- Upper shell of a drone's fuselage where the wing passes through; it joins the fuselage's back to both wing roots.
- From x 1,135 to 1,870 behind the nose. Fuselage: half width 285 at z 740; crown z 823 in front, 796 behind.
- Wing panels start at y ±372: leading edge x 1,190, trailing edge x 1,845, upper surface 71 above z 740 at x 1,360. Gap at the joint 0.4.
- The front deck laps under it.
- A hatch, x 1,225 to 1,490 and 260 wide, bares the tank's filler and fittings. It rests on rails under its sides and has a latch at each end.
- Each wing root has two latches, at x 1,256 and 1,730, whose catches are riveted here.
- Air suction about 1.4 kPa at 3.8 g; sun and rain.
- 40 a year.

One sheet covers back and both wing roots, so no seam runs along the corner where wing and fuselage meet. It is formed from 2 mm ASA over a single plug. Over the plug and its sides the sheet stretches to about 1.35 times its area, so the wall comes out near the 1.5 mm drawn, on average; every surface is seen from above, so nothing undercuts it.

The wing's nose flares forward by 42 mm toward the fuselage and its tail aft by 14 mm. A soft fillet blends wing into back, which helps the air and spares the sheet a sharp inner corner where it would thin.

The shell is trimmed at z 740 and at y ±371.8, half the joint's gap. The hatch opening is 267.4 x 262.4, which leaves 1.2 mm all round for fitting. Twelve 2.5 mm holes take the rivets: four for the hatch's latches and eight for the wing catches.

The part in CadQuery (millimetres):

```python
"""Centre deck. Its z = 0 is the brief's z 740; x and y are the brief's."""

import math
import cadquery as cq

SIDES = (-1, 1)  # left, right
HULL_WALL, BOND = 1.5, 0.15
WING_Z = 740
SEAM_X = 1135
CONE_X = 1870
HULL_W = 285
DECK_FULL = 0.82
HULL_ROWS = [  # x, half width at the chine, crown
    (0, 4, 589), (30, 42, 618), (60, 80, 646), (110, 138, 690), (180, 205, 746),
    (260, 262, 808), (380, 314, 886), (470, 331, 929), (560, 335, 942), (680, 329, 923),
    (830, 314, 878), (960, 298, 847), (SEAM_X, HULL_W, 823),
    (1400, HULL_W, 820), (1650, HULL_W, 812), (CONE_X, HULL_W, 796)]
JOGGLE = 8
PANEL_GAP = 0.6
HATCH_X0, HATCH_X1, HATCH_W = 1225, 1490, 130
TRIM_R = 3
EDGE = 1.8
ROOT_Y = 372
JOINT_Y = 1190
JOINT_GAP = 0.4
WING_ROWS = [(ROOT_Y, 1190, 1845), (JOINT_Y, 1205, 1748)]  # y, leading edge, trailing edge
UPPER = (0.095, 0.26, 0.62, 0.195)
FLARE_FRONT, FLARE_REAR, FLARE_SOFT, BLEND = 42, 14, 110, 30
LATCH_LIFT = 0.05
LATCH_RIVETS = ((-9, 0), (-25, 0))
KEEPER_RIVETS = ((8, -5.5), (8, 5.5))
POST_X = 10.4
LOOP_Z = 5.5
ROOT_LATCH_XS = (1256, 1730)


def faired(rows, x):
    """The row at x, on a curve through the rows that never overshoots them."""
    rates = [[(q - p) / (b[0] - a[0]) for p, q in zip(a, b)] for a, b in zip(rows, rows[1:])]
    slopes = [rates[0], *([2 * p * q / (p + q) if p * q > 0 else 0 for p, q in zip(a, b)] for a, b in zip(rates, rates[1:])), rates[-1]]
    k = min(max(sum(r[0] <= x for r in rows) - 1, 0), len(rows) - 2)
    h = rows[k + 1][0] - rows[k][0]
    t = (x - rows[k][0]) / h
    if not 0 <= t <= 1:
        return [v + s * (x - rows[k + (t > 1)][0]) for v, s in zip(rows[k + (t > 1)], slopes[k + (t > 1)])][1:]
    return [(1 + 2 * t) * (1 - t) ** 2 * a + t * (1 - t) ** 2 * h * p + t * t * (3 - 2 * t) * b + t * t * (t - 1) * h * q for a, b, p, q in zip(rows[k], rows[k + 1], slopes[k], slopes[k + 1])][1:]


def steps(a, b, count):
    return [a + (b - a) * k / count for k in range(count + 1)]


def bezier(poles, t):
    return tuple((1 - t) ** 3 * a + 3 * t * (1 - t) ** 2 * b + 3 * t * t * (1 - t) * c + t ** 3 * d for a, b, c, d in zip(*poles))


def deck_z(x, y):
    """Height of the fuselage's back; beyond the chine it runs on downhill."""
    w, crown = faired(HULL_ROWS, x)
    s, foot = abs(y) / w, math.sqrt(1 - DECK_FULL ** 2)
    share = math.sqrt(1 - (DECK_FULL * s) ** 2) - foot if s < 1 else (1 - s) * DECK_FULL ** 2 / foot
    return WING_Z + (crown - WING_Z) * share / (1 - foot)


def foil_poles(foil, chord, scale):
    nose, knee, flat, slope = foil
    return [(0, BOND), (0.1 * nose * chord, nose * scale), (knee * chord, EDGE + slope * (1 - knee) * scale), (flat * chord, EDGE + slope * (1 - flat) * scale)]


def foil_z(foil, chord, u, scale=None):
    poles, low, high = foil_poles(foil, chord, scale or chord), 0, 1
    if u >= poles[3][0]:
        return EDGE + (poles[3][1] - EDGE) * (chord - u) / (chord - poles[3][0])
    for _ in range(40):
        t = (low + high) / 2
        low, high = (t, high) if bezier(poles, t)[0] < u else (low, t)
    return bezier(poles, t)[1]


def edges_at(y):
    """Leading and trailing edge; inside the root they flare into the fuselage."""
    a, b = WING_ROWS
    lead, trail = (p + (q - p) * (y - a[0]) / (b[0] - a[0]) for p, q in zip(a[1:], b[1:]))
    flare = min(max(ROOT_Y - y, 0) / (ROOT_Y - HULL_W), 1.15) ** 2.5
    return (lead, trail) if y >= ROOT_Y else (a[1] - FLARE_FRONT * flare, a[2] + FLARE_REAR * flare)


def wing_z(x, y):
    lead, trail = edges_at(abs(y))
    return WING_Z + foil_z(UPPER, trail - lead, x - lead)


def merged(a, b, reach):
    """The higher of two surfaces, with a fillet where they cross."""
    return max(a, b) + max(reach - abs(a - b), 0) ** 3 / (6 * reach ** 2)


def centre_deck_z(x, y):
    """The wing's upper face flows into the back, and its round nose into the sharp chine."""
    lead, trail = edges_at(min(abs(y), ROOT_Y))
    inward = min(max(ROOT_Y - abs(y), 0) / (ROOT_Y - HULL_W), 1)
    u, chord, soft = abs(x - lead), trail - lead, FLARE_SOFT * inward ** 2 * (3 - 2 * inward)
    wing = math.copysign(1, x - lead) * foil_z(UPPER, chord, u * u / (u + soft + 1e-9) * (chord + soft) / chord, WING_ROWS[0][2] - WING_ROWS[0][1])
    wing -= 0.5 * max(x - trail, 0) + 30 * max(1 - (y / HULL_W) ** 2, 0) ** 3
    ends = min(max(min(x - SEAM_X, CONE_X - x) / 120, 0), 1)
    return WING_Z + merged(merged(wing, deck_z(x, y) - WING_Z, 2 + 2 * BLEND * ends * ends * (3 - 2 * ends) * min(inward * 4, 1)), -16, 10)


def centre_deck_line(y):
    lead = edges_at(min(abs(y), ROOT_Y))[0]
    fore, aft = lead - SEAM_X + 24, CONE_X + 12 - lead
    spots = [lead + aft * (0.97 * math.sin(s * math.pi / 2.6) ** 2 / math.sin(math.pi / 2.6) ** 2 + 0.03 * s) for s in steps(1, 0, 34)] + [lead - fore * (0.8 * s * s + 0.2 * s) for s in steps(0, 1, 7)[1:]]
    return [(x, centre_deck_z(x, y) - WING_Z) for x in spots]


def inset(line, y, depth):
    """The points of line(y), moved inward by depth square to the surface."""
    points, ahead, behind = line(y), line(y + 0.05), line(y - 0.05)
    normals = [((a[1] - b[1]) / math.dist(a, b), (b[0] - a[0]) / math.dist(a, b)) for a, b in zip(points, points[1:])]
    moved = []
    for k, p in enumerate(points):
        a, b = normals[max(k - 1, 0)], normals[min(k, len(normals) - 1)]
        size = math.hypot(a[0] + b[0], a[1] + b[1])
        n = ((a[0] + b[0]) / size, (a[1] + b[1]) / size)
        slope = sum((f - g) * m for f, g, m in zip(ahead[k], behind[k], n)) / 0.1
        d = depth * math.hypot(1, slope) * (2 / size if size < 1.9 else 1)
        moved.append((p[0] + d * n[0], p[1] + d * n[1]))
    return moved


def section(y):
    """A closed wire round the deck's wall at y: two splines, joined by straight lines."""
    runs = centre_deck_line(y), inset(centre_deck_line, y, HULL_WALL)[::-1]
    outer, inner = ([cq.Vector(x, y, z) for x, z in run] for run in runs)
    return cq.Wire.assembleEdges([
        cq.Edge.makeSpline(outer, parameters=list(range(len(outer)))),
        cq.Edge.makeLine(outer[-1], inner[0]),
        cq.Edge.makeSpline(inner, parameters=list(range(len(inner)))),
        cq.Edge.makeLine(inner[-1], outer[0]),
    ])


def lofted(stations):
    return cq.Solid.makeLoft([section(y) for y in stations], len(stations) == 2)


def bays(frames):
    """One smooth loft from each frame to the next, as one solid."""
    lofts = [lofted(steps(a, b, 3 if b - a > JOGGLE else 1)).Faces() for a, b in zip(frames, frames[1:])]
    shell = cq.Shell.makeShell([lofts[0][-2], *(face for faces in lofts for face in faces[:-2]), lofts[-1][-1]])
    return cq.Solid.makeSolid(shell).fix()


DECK_HALF = [45, 115, 170, 210, 240, 264, HULL_W, 304, 324, 344, 362, 367, ROOT_Y, ROOT_Y + JOGGLE]
DECK_STATIONS = [-y for y in DECK_HALF[::-1]] + DECK_HALF


def on_surface(height, x, y, heading):
    """A place on the surface z = height(x, y): z upward, square to it, x along heading."""
    normal = cq.Vector(height(x - 0.5, y) - height(x + 0.5, y), height(x, y - 0.5) - height(x, y + 0.5), 1).normalized()
    way = cq.Vector(heading)
    return cq.Location(cq.Plane((x, y, height(x, y)), way - normal * way.dot(normal), normal))


def point(place, x=0.0, y=0.0, z=0.0):
    return tuple(round(v, 3) for v in (place * cq.Location((x, y, z))).toTuple()[0])


def way(place, x=0.0, y=0.0, z=0.0):
    tip, foot = (place * cq.Location((x, y, z))).toTuple()[0], place.toTuple()[0]
    return tuple(round(a - b, 6) for a, b in zip(tip, foot))


HATCH_LATCHES = [on_surface(centre_deck_z, x, 0, (s, 0, 0)) for x, s in ((HATCH_X0, 1), (HATCH_X1, -1))]
ROOT_LATCHES = [on_surface(wing_z, x, hand * ROOT_Y, (0, -hand, 0)) for hand in SIDES for x in ROOT_LATCH_XS]


def seat(place, height, spots):
    """The place, laid on the surface under the middle of these rivets."""
    middle, sunk = [sum(v) / len(spots) for v in zip(*spots)], 0
    for _ in range(6):
        x, y, z = point(place, *middle, sunk)
        sunk += (height(x, y) - z) * way(place, z=1)[2]
    return on_surface(height, x, y, way(place, 1)) * cq.Location((-middle[0], -middle[1], LATCH_LIFT))


def hooked(latch, height):
    """The keeper's place, with its post against the latch's loop."""
    keeper = seat(latch, height, KEEPER_RIVETS)
    reach = max(point(latch.inverse * keeper, POST_X, 0, z)[0] for z in (LOOP_Z, LOOP_Z + 3))
    return seat(latch * cq.Location((POST_X - reach, 0, 0)), height, KEEPER_RIVETS)


LATCHES = [seat(p, centre_deck_z, LATCH_RIVETS) for p in HATCH_LATCHES]
KEEPERS = [hooked(seat(p, wing_z, LATCH_RIVETS), centre_deck_z) for p in ROOT_LATCHES]


def rivet_holes(places, spots):
    bore = cq.Workplane("XY").cylinder(6, 2.5 / 2).val()
    return [bore.moved(cq.Location((0, 0, -WING_Z)) * p * cq.Location((x, y, 0))) for p in places for x, y in spots]


CENTRE_DECK_HOLES = rivet_holes(LATCHES, LATCH_RIVETS) + rivet_holes(KEEPERS, KEEPER_RIVETS)

bounds = cq.Workplane("XY", origin=(SEAM_X + BOND, 0, 0)).box(
    CONE_X - SEAM_X - BOND, 2 * ROOT_Y - JOINT_GAP, 200, centered=(False, True, False)
)
hatch_opening = (
    cq.Workplane("XY", origin=((HATCH_X0 + HATCH_X1) / 2, 0, 0))
    .rect(HATCH_X1 - HATCH_X0 + 4 * PANEL_GAP, 2 * HATCH_W + 4 * PANEL_GAP)
    .extrude(200)
    .edges("|Z")
    .fillet(TRIM_R)
)

result = (
    cq.Workplane(obj=bays(DECK_STATIONS))
    .intersect(bounds)
    .cut(hatch_opening)
    .cut(cq.Compound.makeCompound(CENTRE_DECK_HOLES))
)
```
